- Joins the two wheels of a magnetic roller and shields the still magnet between them from dust and paint.
- Datum: the roller's axis.
- Wheels: shoulders 102 mm apart. Each has a spigot of 161.9 mm diameter, 9 mm long, with six M3 threads pointing outwards, 4.5 mm from the shoulder.
- Magnet inside: round towards the wall, radius 79, and it doesn't turn. It must pull through this part.
- The tank wall is 90 mm from the axis and has welds up to 5 mm high.
- Torque: up to 120 N m from one wheel to the other.
- Every millimetre between magnet and wall costs pull.
- 80 a year.

The part has to be thin and must not carry flux, so it is aluminium, turned from thick-walled 6061-T6 tube. The bore is 162 mm: it slips over the spigots with 0.1 mm of play and clears the magnet by 2 mm.

Between the wheels the wall is 2 mm. Torque barely loads it: 120,000 / (2π x 82² x 2) = 1.4 MPa.

The screws need more. A countersunk M3 head is 1.7 mm deep and would leave 0.3 mm of a 2 mm wall. So a band at each end, 14 mm wide, is 3 mm thick and leaves 1.3 mm. The bands' radius of 84 mm stands 6 mm off the plate and passes a 5 mm weld. Short ramps lead down from them.

Six screws at each end share the torque at about 250 N each.

CAD program (CadQuery, mm):

```python
"""Drum."""

import math

import cadquery as cq

CLEARANCE = {3: 3.4, 4: 4.5, 5: 5.5, 6: 6.6, 8: 9.0, 10: 11.0, 12: 13.0}
SUNK_HEAD = 2.24  # ISO 10642 head, in thread diameters
ROLLER_IN = 102
ROLLER_OUT = 284
TYRE_W = 40
HUB_W = 49
DRUM_L, DRUM_R, DRUM_BORE_R, BAND_R, BAND_W = ROLLER_OUT - ROLLER_IN - 2 * TYRE_W, 83, 81, 84, 14
DRUM_SPIGOT = HUB_W - TYRE_W
DRUM_ANGLES = range(30, 360, 60)
BAND_CHAMFER = 0.3
PROUD = 0.2


def radial(r, angle):
    """A plane facing outwards at radius r, with its x along the drum."""
    a = math.radians(angle)
    return cq.Plane(
        origin=(r * math.cos(a), r * math.sin(a), 0),
        xDir=(0, 0, 1),
        normal=(math.cos(a), math.sin(a), 0),
    )


def countersink(seats, m, depth, proud=0):
    """On a round face the cone starts proud of it."""
    return seats.cskHole(CLEARANCE[m], SUNK_HEAD * m + 2 * proud, 90, depth + proud)


ramp = 2 * (BAND_R - DRUM_R)
drum = (
    cq.Workplane("XZ")
    .polyline([
        (DRUM_BORE_R, 0),
        (BAND_R - BAND_CHAMFER, 0),
        (BAND_R, BAND_CHAMFER),
        (BAND_R, BAND_W),
        (DRUM_R, BAND_W + ramp),
        (DRUM_R, DRUM_L - BAND_W - ramp),
        (BAND_R, DRUM_L - BAND_W),
        (BAND_R, DRUM_L - BAND_CHAMFER),
        (BAND_R - BAND_CHAMFER, DRUM_L),
        (DRUM_BORE_R, DRUM_L),
    ])
    .close()
    .revolve(360, (0, 0), (0, 1))
)

for angle in DRUM_ANGLES:
    seats = drum.copyWorkplane(cq.Workplane(radial(BAND_R + PROUD, angle))).pushPoints(
        [(DRUM_SPIGOT / 2, 0), (DRUM_L - DRUM_SPIGOT / 2, 0)]
    )
    drum = countersink(seats, 3, BAND_R - DRUM_BORE_R + 0.5, PROUD)

result = drum
```
